Two discharge ports of a rotary vane vacuum pump need a valve that lets gas out and shuts by its own spring, 143 times a second, under oil at 85 °C. The ports are 9 mm across and 24 mm apart in a flat iron face; 30 mm above their centres, two M4 screws, also 24 mm apart, clamp the valve under a stop. From 5.5 mm below the screws' line the stop curves away at 122 mm radius, and the valve may bend until it lies against it. When shut it holds up to 1.53 bar against vacuum. One goes into each pump, 1,500 a year.

The valve is one flat piece with a finger for each port, laser cut from 0.3 mm spring steel 301 and tumbled, because a rough edge would start a fatigue crack. At 143 strokes a second it has to last without limit.

Thickness is settled by two stresses. Bent fully onto the stop it sees 190,000 × 0.3 / (2 × 122) = 234 MPa. Shut over a 9 mm port it sees about 1.24 × 0.153 × 4.5² / 0.3² = 43 MPa. Both are low for this steel.

The fingers are 15 mm wide with round ends, so they overlap each port by 3 mm all round. Over the 24.5 mm from clamp to port, each has a stiffness of about 1.3 N/mm to close it. A common root, 11 mm high, joins the fingers and keeps them square to the ports. All corners have 3 mm radii, above all between the fingers, where they bend.

CAD program (FreeCAD, mm):

```python
"""Discharge reed.

The origin lies on the port face, midway between the two screws.
X points down to the ports, Z away from the face.
PORT_Y and REED_Y are the heights of ports and screws from the middle of the pump's bore.
"""

import FreeCAD as App
import Part
from FreeCAD import Vector

PORT_Y = -27
PORT_PITCH = 24
REED_Y = 3
REED_T = 0.3
REED_W = 15
REED_ROOT = 5.5


def round_corners(plate, radius):
    """Rounds the inside and outside corners of the plate in hand."""
    corners = [
        e for e in plate.Edges
        if e.BoundBox.ZLength > REED_T / 2
        and abs(abs(e.CenterOfMass.x) - REED_ROOT) < 1e-4
    ]
    return plate.makeFillet(radius, corners)


length = REED_Y - PORT_Y
tip = length + REED_W / 2
mid = PORT_PITCH / 2
outer = mid + REED_W / 2
inner = mid - REED_W / 2

back = Part.makePolygon([
    Vector(length, outer, 0),
    Vector(-REED_ROOT, outer, 0),
    Vector(-REED_ROOT, -outer, 0),
    Vector(length, -outer, 0),
])
lower_tip = Part.Arc(
    Vector(length, -outer, 0), Vector(tip, -mid, 0), Vector(length, -inner, 0)
).toShape()
gap = Part.makePolygon([
    Vector(length, -inner, 0),
    Vector(REED_ROOT, -inner, 0),
    Vector(REED_ROOT, inner, 0),
    Vector(length, inner, 0),
])
upper_tip = Part.Arc(
    Vector(length, inner, 0), Vector(tip, mid, 0), Vector(length, outer, 0)
).toShape()

outline = Part.Wire(back.Edges + [lower_tip] + gap.Edges + [upper_tip])
reed = Part.Face(outline).extrude(Vector(0, 0, REED_T))
reed = round_corners(reed, 3)

for y in (-mid, mid):
    reed = reed.cut(Part.makeCylinder(2.25, REED_T + 2, Vector(0, y, -1)))

result = reed
Part.show(result)
```
